In a drone's nose, a 25 mm carbon tube on each side carries the body's bending, and this bracket holds the tube's front end: 120 a year. From the centreline and the top of the battery tray, the tube's axis is 100 mm out and 119.6 mm up; the bracket stands in a 24 x 4.2 mm slot in the tray, centred 100 mm out, and can bond to the body wall, which is about 122 mm out at the tube's height. A battery pack reaches 78 mm out, a hatch sill lies 137 mm up, two 4.3 mm leads must pass at 99 mm out and 56 mm up, and a 3 g landing puts about 660 N on the tube, vertically.

The load lies in the plane of the bracket, so a flat plate will do. I laser-cut it from 4 mm plywood and varnish it, but not where it is glued: there it stays bare, and the edges are sanded clean of char. Plywood bonds well with epoxy to the tray, the wall and the tube.

The outer edge follows the body wall, which gives a long glue line beside the load. One 24 mm tab locates the plate in the tray. The inner edge stops 83 mm out, 5 mm clear of the pack, and the top ends 136 mm up, just under the sill.

The 25.4 mm hole leaves room for epoxy all round the tube. The load acts across the tube, so it bears on 25 x 4 = 100 mm² of epoxy and wood: 660 N presses them to 6.6 MPa, about a third of what birch plywood takes on edge. Between pack and sill only about 4 mm of wood remains inboard of the hole and above it. The bond and the wider outer side have to carry the load.

An 18 mm hole lower down passes the leads.

The model, in OpenSCAD:

```openscad
// Longeron bracket. Stands on the battery tray beside a pack, and holds a longeron's front end.
//
// Drawn flat: the sketch's x runs out from the centreline, and its y is the height z, with the top of the battery tray at 316.

$fn = 96;
eps = 0.01;

BOND = 0.09;  // epoxy line; twice this against the free face of a formed sheet
PLY = 3;
THICK_PLY = 4;
SHELL = 1.2;
ROOM = SHELL + 2 * BOND;  // what is bonded inside stands this far in from the outside
HULL = [  // y, half width, keel, crown, height of the widest line, fullness above and below it
    [-548, 33, 308, 374, 341, 0.55, 0.55],
    [-500, 59, 290, 402, 346, 0.56, 0.58],
    [-420, 91, 271, 436, 355, 0.58, 0.66],
    [-300, 119, 259, 472, 372, 0.60, 0.76],
    [-150, 132, 255, 500, 395, 0.62, 0.84],
    [0, 135, 256, 514, 412, 0.64, 0.88],
    [200, 135, 258, 513, 414, 0.66, 0.88],
    [420, 130, 264, 491, 402, 0.66, 0.86],
    [650, 114, 270, 463, 380, 0.64, 0.78],
    [850, 95, 276, 438, 362, 0.62, 0.70],
    [1000, 80, 281, 418, 351, 0.60, 0.64],
    [1150, 63, 287, 398, 343, 0.58, 0.58],
    [1288, 44, 292, 380, 336, 0.55, 0.55],
];
HULL_DRAFT = 0.035;  // slope at which the halves meet on the centre seam
DECK_Z = 420;
BATTERY_TRAY_Z = 312;
TAB = 24;
PACK_Z = BATTERY_TRAY_Z + THICK_PLY;
LONGERON = [25, 23];
LONGERON_Y = [-157.5, 542.5];
LONGERON_X = [100, 74];
LONGERON_Z = DECK_Z + PLY + BOND + LONGERON[0] / 2;
BRACKET_FROM = 83;
BRACKET_TOP = 452;
BRACKET_TAB_X = 100;
WAY_D = 22;
NOSE_WAY = [99, 372];
ROOT_X = 140;

function rate(rows, k, i) = (rows[k + 1][i] - rows[k][i]) / (rows[k + 1][0] - rows[k][0]);

function slope(rows, k, i) =
    let (last = len(rows) - 1)
    k == 0 ? (3 * rate(rows, 0, i) - slope(rows, 1, i)) / 2 :
    k == last ? (3 * rate(rows, last - 1, i) - slope(rows, last - 1, i)) / 2 :
    let (p = rate(rows, k - 1, i), q = rate(rows, k, i))
    p * q > 0 ? 2 * p * q / (p + q) : 0;

// The row at any place, on smooth curves that pass through the given rows and never overshoot them.
function row_at(rows, at) =
    let (
        k = max([for (i = [0 : len(rows) - 2]) if (i == 0 || rows[i][0] <= at) i]),
        step = rows[k + 1][0] - rows[k][0],
        t = (at - rows[k][0]) / step
    )
    [for (i = [0 : len(rows[k]) - 1])
        (1 + 2 * t) * pow(1 - t, 2) * rows[k][i]
        + t * pow(1 - t, 2) * step * slope(rows, k, i)
        + t * t * (3 - 2 * t) * rows[k + 1][i]
        + t * t * (t - 1) * step * slope(rows, k + 1, i)];

function about(middle, size) = [middle - size / 2, middle + size / 2];

function bezier(p, t) =
    pow(1 - t, 3) * p[0] + 3 * t * pow(1 - t, 2) * p[1] + 3 * t * t * (1 - t) * p[2] + pow(t, 3) * p[3];

// A rectangle between the given limits.
module patch(x, y) {
    translate([x[0], y[0]]) square([x[1] - x[0], y[1] - y[0]]);
}

// Control points [x, z] of one half of the fuselage's section: crown to widest line, keel to widest line.
function hull_quarters(y, inset = 0) =
    let (
        row = row_at(HULL, y),
        ahead = row_at(HULL, y + 1),
        inward = [for (i = [0 : 3]) inset * norm([1, ahead[i] - row[i]])],
        half = row[1] - inward[1],
        mid = row[4],
        ends = [row[3] - inward[3], row[2] + inward[2]]
    )
    [for (i = [0, 1])
        let (
            z = ends[i],
            f = row[5 + i],
            full = f + inset * (f - 0.55) * 2 / (half + abs(z - mid))  // keeps the wall even in the corners
        )
        [
            [0, z],
            [full * half, z - sign(z - mid) * full * half * HULL_DRAFT],
            [half, mid + full * (z - mid)],
            [half, mid]
        ]];

// The half of the section on the +x side.
module hull_half(y, inset = 0) {
    quarters = hull_quarters(y, inset);
    polygon([
        for (i = [0 : $fn]) bezier(quarters[0], i / $fn),
        for (i = [$fn - 1 : -1 : 0]) bezier(quarters[1], i / $fn)
    ]);
}

BRACKET_Y = LONGERON_Y[0] + THICK_PLY / 2;

function longeron_x(y) =
    LONGERON_X[0] + (y - LONGERON_Y[0]) * (LONGERON_X[1] - LONGERON_X[0]) / (LONGERON_Y[1] - LONGERON_Y[0]);

module bracket() {
    linear_extrude(THICK_PLY, center = true)
        difference() {
            union() {
                intersection() {
                    hull_half(LONGERON_Y[0], ROOM);
                    patch([BRACKET_FROM, ROOT_X], [PACK_Z, BRACKET_TOP]);
                }
                patch(about(BRACKET_TAB_X, TAB), [PACK_Z - THICK_PLY, PACK_Z + eps]);
            }
            translate([longeron_x(BRACKET_Y), LONGERON_Z]) circle(LONGERON[0] / 2 + 2 * BOND);
            translate(NOSE_WAY) circle(WAY_D / 2 - 2);
        }
}

bracket();
```
